Between shoulder and elbow, a toy robot's arm is a short box in two halves. Yours is the half away from the body, for left and right arms alike: 400,000 a year.

Datum (mm): the elbow's axis, square to the parting plane; z up toward the shoulder.
- Shoulder piece: a T-foot, 12 across the parting plane, 6 fore and aft, from z 19.55 to 21.75. Its neck above is 7 × 6. The halves trap it.
- Other half: one 2.3 mm screw at z 14.1, in a sleeve whose register, 4.84 across and 0.8 deep, takes the tip of your boss.
- Forearm: it turns from 0 to 80° on a 4.6 pin that enters from your side. It leaves a slot 8.6 wide, shared by both halves, and takes a neck 12 wide as its stop. Round the pin, its ribs bear on your half 4 from the parting plane, against a friction ring on the other half.
- Room: the forearm sweeps a radius of 8.9, and the shoulder's cap begins at z 25.

The hand, 59.5 below the elbow, may be pulled sideways with 20 N. Your half takes up to 12 N of that.

The sideways pull decides the lower end. A tongue, 4 mm thick in this half and 12 mm wide, reaches down into the forearm's slot. At its root the half carries 12 N × 69 mm / 32 mm³ = 26 MPa. At the pivot the 4.9 mm bore leaves 8.3 mm of width, and the stress is at most 12 N × 59.5 mm / 22 mm³ = 32 MPa. ABS yields near 40 MPa, so it will do, and it moulds well as a visible shell.

The tongue's root is blended into the body, and two ribs lead its load on into the 1.6 mm walls. Its straight edges meet the ends of the forearm's slot as stops.

The body runs from 9.3 to 23.5 mm above the elbow, between the forearm's sweep and the cap. A slot in its top lets the shoulder's neck through, and a rib under the T-foot carries it.

Front and back are symmetrical, so half a turn makes the same moulding fit the other arm.

The model, in CadQuery:

```python
"""Upper arm outer. The origin is the shoulder's pivot, 38.5 above the elbow's axis; z is up, and the parting plane is x = 0."""

import math
import cadquery as cq

WALL = 1.6
DRAFT = 2
PIN_DRAFT = 0.6
SHUT_OFF = 3
PILOT_R, PILOT_DEEP, BOSS_R = 0.9, 19, 2.3
REGISTER = 0.8  # a boss enters its sleeve so far
TIE = 0.95
UPPER_ARM = 38.5
UPPER_ROWS = ((-29.2, 10, 10, 3.5), (-27, 10.8, 10.5, 3.7), (-17, 11.5, 11.5, 4), (-15, 10.5, 10.5, 4))  # height, half width, depth, exponent
TONGUE_HALF = 3
NECK_HALF = 3.5
UPPER_SCREW = (0, -24.4)
TONGUE_R = 6.6
TONGUE_NECK = 6
ELBOW_HALF = 4
ELBOW_NOTCH = (10.6, 9.6)


def tan(degrees):
    return math.tan(math.radians(degrees))


def slab(y0, y1, z0, z1, start, end, draft):
    """A drafted block along x. The outline holds at start and shrinks toward end; a negative draft lets it grow."""
    wide, high, inset = y1 - y0, z1 - z0, abs(end - start) * tan(draft)
    return (
        cq.Workplane("YZ", origin=(start, (y0 + y1) / 2, (z0 + z1) / 2))
        .rect(wide, high)
        .workplane(offset=end - start)
        .rect(wide - 2 * inset, high - 2 * inset)
        .loft(ruled=True)
    )


def turned(at, profile):
    """A revolve of a closed profile of (radius, height) about the line along x through at."""
    plane = cq.Plane(origin=(0, *at), xDir=(1, 0, 0), normal=(0, -0.8, 0.6))
    return cq.Workplane(plane).polyline([(high, radius) for radius, high in profile]).close().revolve(360, (0, 0, 0), (1, 0, 0))


def peg(at, radius, start, end, draft=PIN_DRAFT):
    """A round pin or hole. The radius holds at start and grows toward end."""
    return turned(at, [(0, start), (radius, start), (radius + abs(end - start) * tan(draft), end), (0, end)])


def boss(at, tip=-REGISTER):
    """A screw boss, cored down to the wall or as far as a core pin may reach."""
    root, floor, lean = tip + 33, tip + PILOT_DEEP, tan(PIN_DRAFT)
    return turned(at, [(PILOT_R + 0.2, tip), (BOSS_R - 0.25, tip), (BOSS_R, tip + 0.3), (BOSS_R + 33 * lean, root), (0, root),
                       (0, floor), (PILOT_R - PILOT_DEEP * lean, floor), (PILOT_R + 0.03, tip + 0.3)])


def running(steps):
    """The running total of the steps, from 0."""
    marks = [0]
    for step in steps:
        marks.append(marks[-1] + step)
    return marks


def locate(marks, s):
    """The index of the step between marks that holds s."""
    return min(sum(mark <= s for mark in marks), len(marks) - 1) - 1


def between(rows, count):
    """Rows at even steps, on curves through the given ones that never overshoot them."""
    steps = [math.hypot(b[0] - a[0], max(abs(v - u) for u, v in zip(a[1:3], b[1:3]))) for a, b in zip(rows, rows[1:])]
    rates = [[(v - u) / h for u, v in zip(a, b)] for a, b, h in zip(rows, rows[1:], steps)]
    slopes = [rates[0], *([2 * p * q / (p + q) if p * q > 0 else 0 for p, q in zip(a, b)] for a, b in zip(rates, rates[1:])), rates[-1]]
    marks, out = running(steps), []
    for i in range(count):
        s = marks[-1] * i / (count - 1)
        k = locate(marks, s)
        t, h = (s - marks[k]) / steps[k], steps[k]
        out.append([(1 + 2 * t) * (1 - t) ** 2 * a + t * (1 - t) ** 2 * h * p + t * t * (3 - 2 * t) * b + t * t * (t - 1) * h * q
                    for a, b, p, q in zip(rows[k], rows[k + 1], slopes[k], slopes[k + 1])])
    return out


def arch(row, lean, past):
    """One half section of a skin: a drafted superellipse that reaches past the seam."""
    along, half, depth, n = row
    curve = [(-1, -past)]
    for k in range(201):
        c, s = -math.cos(k * math.pi / 200), math.sin(k * math.pi / 200)
        size = (abs(c) ** n + abs(s) ** n) ** (1 / n)
        curve.append((c / size, s / size * depth))
    curve.append((1, -past))
    fine = [cq.Vector(w, u * (half - tan(DRAFT) * w), along + lean * w) for u, w in curve]
    run = running([(b - a).Length for a, b in zip(fine, fine[1:])])
    points = [fine[0]]
    for k in range(1, 14):
        s = run[-1] * k / 14
        i = locate(run, s)
        points.append(fine[i] + (fine[i + 1] - fine[i]) * ((s - run[i]) / (run[i + 1] - run[i])))
    points.append(fine[-1])
    ways = [(b - a).normalized() * (run[-1] / 14) for a, b in (fine[:2], fine[-2:])]
    spline = cq.Edge.makeSpline(points, tangents=ways, parameters=list(range(15)), scale=False)
    return cq.Wire.assembleEdges([spline, cq.Edge.makeLine(fine[-1], fine[0])])


def skin(rows, inset=0, count=10):
    """The half of a lofted body on one side of its seam; with inset, the smaller body that lies so far inside it."""
    first, last = rows[0][0], rows[-1][0]
    if inset:
        dense, low, top = between(rows, 240), first + inset, last - inset
        rows = []
        for z in (low, *(r[0] for r in dense[::3] if low + 0.05 < r[0] < top - 0.05), top):
            near = [(r, math.sqrt(max(inset ** 2 - (r[0] - z) ** 2, 0))) for r in dense if abs(r[0] - z) <= inset + 0.001]
            own = min(dense, key=lambda r: abs(r[0] - z))
            rows.append((z, *(min(r[i] - d for r, d in near) for i in (1, 2)), own[3]))
    sections = [arch(r, tan(1.5) * (1 - 2 * (r[0] - first) / (last - first)), 1 + inset / 2) for r in between(rows, count)]
    return cq.Workplane(obj=cq.Solid.makeLoft(sections))


def tie(at, reach=11):
    """A thin rib from a boss to the wall below it."""
    return slab(at[0] - TIE / 2, at[0] + TIE / 2, at[1] - reach, at[1] - 1.35, 0, 30, -0.5)


YOKE_FOOT = UPPER_ROWS[-1][0] - WALL - 0.15
ELBOW_AT = (0, -UPPER_ARM)

root = UPPER_ROWS[0][0]
blend = (
    cq.Workplane("XZ")
    .polyline([(ELBOW_HALF - 0.5, root - 0.9), (ELBOW_HALF + 1, root + 0.6), (ELBOW_HALF - 0.5, root + 0.6)])
    .close()
    .extrude(TONGUE_NECK - 0.1, both=True)
)
outside = (
    skin(UPPER_ROWS)
    .cut(peg(ELBOW_AT, *ELBOW_NOTCH, 14))
    .union(peg(ELBOW_AT, TONGUE_R, ELBOW_HALF, -1))
    .union(slab(-TONGUE_NECK, TONGUE_NECK, -UPPER_ARM, root + 0.8, ELBOW_HALF, -1, -0.5))
    .union(blend)  # blends the tongue's root
)

# The inside of the upper arm
hollow = (
    cq.Workplane("YZ")
    .rect(600, 600)
    .extrude(-80)  # all that lies across the seam
    .union(skin(UPPER_ROWS, WALL))
    .union(slab(-TONGUE_HALF - 0.09, TONGUE_HALF + 0.09, YOKE_FOOT - 0.7, YOKE_FOOT + 5, NECK_HALF + 0.1, -2, -SHUT_OFF))
    .cut(slab(-1.1, 1.1, UPPER_SCREW[1] + 1.35, YOKE_FOOT - 2.35, 0, 14, -0.5))  # carries the yoke's foot
)
for y in (0.4 - TONGUE_NECK, TONGUE_NECK - 0.4):
    hollow = hollow.cut(slab(y - 0.6, y + 0.6, -30, -14, 0, 14, -0.5))  # lead the tongue's load into the shell
hollow = (
    hollow.cut(boss(UPPER_SCREW))
    .cut(tie(UPPER_SCREW))
    .union(peg(ELBOW_AT, BOSS_R + 0.15, ELBOW_HALF + 1, -1, 0.5))
)

result = outside.cut(hollow)
```
